The upper housing of a drone's infrared obstacle sensor must keep its receiver from seeing its own four emitters directly. With zero at the centre of the joint to the lower housing, an outline of 26.4 x 30.6 mm on which a band stands 0.4 mm proud from y 10.2 to the back, the 3 mm emitters look out through the joint in the middle of each side, their 0.5 mm legs centred 6.4 mm inside that outline; an opaque circuit board has its top at z -4.6 and rests on four posts of the lower housing; and the receiver stands in the middle, with a 6.8 mm flange up to z 6.6 and a 5.8 mm dome that must look out above. Screws of 1.7 mm come up through the board at (6, -9.2) and (-6, 7.2), reaching z 0.5. The yearly need is 200,000.

Stray light is blocked by a rectangular wall, 12.4 x 16.6 mm outside and 1.1 thick at its rim, that hangs from the roof round the receiver. It reaches 4.6 mm below the joint and lands on the board, which forms the floor of the closed well. The emitters' legs stand just outside it, with about 0.3 mm to spare.

The two screw bosses, 3.3 mm across, end at the same level as the wall. Tightening the screws therefore draws the board against the rim and closes the light gap. The pilots taper from about 1.4 to 1.2 mm.

It is injection moulded in ABS and opens along z. The ABS must be coloured with carbon black, as plain or merely dyed ABS lets infrared through. Half of each 3.1 mm port lies in its rim, so no side cores are needed. The roof's outside is at z 7.8 and its inside at 6.7, just above the receiver's flange. The dome passes through a 6 mm hole.

The part in CadQuery (millimetres):

```python
"""Head top. The joint, which is the brief's zero, lies at z 50.4 here."""

import math
import cadquery as cq

WALL = 1.1
DRAFT, PIN_DRAFT = 1.0, 0.6
BOSS_D = 3.3
PILOT_17 = 1.35
HEAD = (26.4, 30.6)
HEAD_SEAM = 50.4
HEAD_HIGH = 58.2
HEAD_ROUND = 3.8
BAND_FROM, BAND_PROUD = 10.2, 0.4
SCORE_Y, SCORE = -11.9, (0.5, 0.2)  # the line round the head's front: wide, deep
PORT_D, PORT_RING, DOME_D = 3.1, (5.6, 0.4), 5.8
HEAD_SCREWS = [(6, -9.2), (-6, 7.2)]
LIGHT_WELL = (6.2, 8.3)  # half sizes of the wall that shuts the receiver off from the emitters
HEAD_BOARD = (22, 26, 0.8)
HEAD_BOARD_Z = 45


def lean(height, angle=DRAFT):
    return abs(height) * math.tan(math.radians(angle))


def pin(at, d, root, tip, draft=PIN_DRAFT):
    """A drafted boss, or the core pin of a hole, that is d across at its tip."""
    length = abs(tip - root)
    return cq.Workplane(
        obj=cq.Solid.makeCone(
            d / 2 + lean(length, draft), d / 2, length, cq.Vector(*at, root), cq.Vector(0, 0, tip - root)
        )
    )


def rod(start, way, d, length):
    return cq.Workplane(cq.Plane(origin=start, normal=way)).circle(d / 2).extrude(length)


PORTS = [(0, -1, HEAD[1] / 2), (1, 0, HEAD[0] / 2), (0, 1, HEAD[1] / 2), (-1, 0, HEAD[0] / 2)]


def head_box(inset=0.0, front=-HEAD[1] / 2, proud=0.0):
    """The head from its seam to its top, with rounded long edges."""
    back = HEAD[1] / 2 + proud
    wide, deep = HEAD[0] + 2 * proud - 2 * inset, back - front - 2 * inset
    draft = 2 * lean(HEAD_HIGH - HEAD_SEAM)
    box = (
        cq.Workplane("XY", origin=(0, (front + back) / 2, HEAD_SEAM))
        .rect(wide, deep)
        .workplane(offset=HEAD_HIGH - HEAD_SEAM + proud - inset)
        .rect(wide - draft, deep - draft)
        .loft(ruled=True)
        .faces(">Z")
        .edges("|Y")
        .fillet(HEAD_ROUND + proud - inset)
    )
    if not inset:
        box = box.faces("<Y or >Y").edges("not <Z").fillet(0.9)
    return box


def head_half():
    half = head_box().union(head_box(0, BAND_FROM, BAND_PROUD))
    above = cq.Workplane("XY", origin=(0, 0, HEAD_SEAM)).box(
        40, 40, HEAD_HIGH - HEAD_SEAM, centered=(True, True, False)
    )
    for x, y, reach in PORTS:
        ring = rod(
            (x * (reach - 0.6), y * (reach - 0.6), HEAD_SEAM),
            (x, y, 0),
            PORT_RING[0],
            0.6 + PORT_RING[1] + BAND_PROUD * (y > 0),
        )
        half = half.union(ring.intersect(above))
    score = (
        cq.Workplane("XY", origin=(0, SCORE_Y, HEAD_SEAM))
        .box(40, SCORE[0], 2 * (HEAD_HIGH - HEAD_SEAM), centered=(True, True, False))
        .cut(head_box(SCORE[1]))
    )
    half = half.cut(head_box(WALL))
    for x, y, reach in PORTS:
        half = half.cut(rod((x * (reach - 2), y * (reach - 2), HEAD_SEAM), (x, y, 0), PORT_D, 4))
    return half.cut(score)


HEAD_BOARD_TOP = HEAD_BOARD_Z + HEAD_BOARD[2]


def well_outline(inset, radius):
    return (
        cq.Sketch()
        .rect(2 * (LIGHT_WELL[0] - inset), 2 * (LIGHT_WELL[1] - inset))
        .vertices()
        .fillet(radius)
    )


def well_prism(low, high, height):
    return (
        cq.Workplane("XY", origin=(0, 0, HEAD_BOARD_TOP))
        .placeSketch(low, high.moved(cq.Location(cq.Vector(0, 0, height))))
        .loft(ruled=True)
    )


def make_head_top():
    roof_z = HEAD_HIGH - 0.5
    height = roof_z - HEAD_BOARD_TOP
    slope = lean(height, PIN_DRAFT)
    outer = well_prism(well_outline(0, 1.4), well_outline(-slope, 1.4 + slope), height)
    inner = well_prism(well_outline(WALL, 0.4), well_outline(WALL + slope, 0.4), height)
    top = head_half().union(outer.cut(inner))  # the screws draw the board against its rim
    for at in HEAD_SCREWS:
        top = top.union(pin(at, BOSS_D, roof_z, HEAD_BOARD_TOP))
    for at in HEAD_SCREWS:
        top = top.cut(pin(at, PILOT_17 - 0.15, HEAD_BOARD_TOP - 1, HEAD_BOARD_TOP + 9))
    return top.cut(rod((0, 0, HEAD_HIGH), (0, 0, -1), DOME_D + 0.2, 2))


result = make_head_top()
```
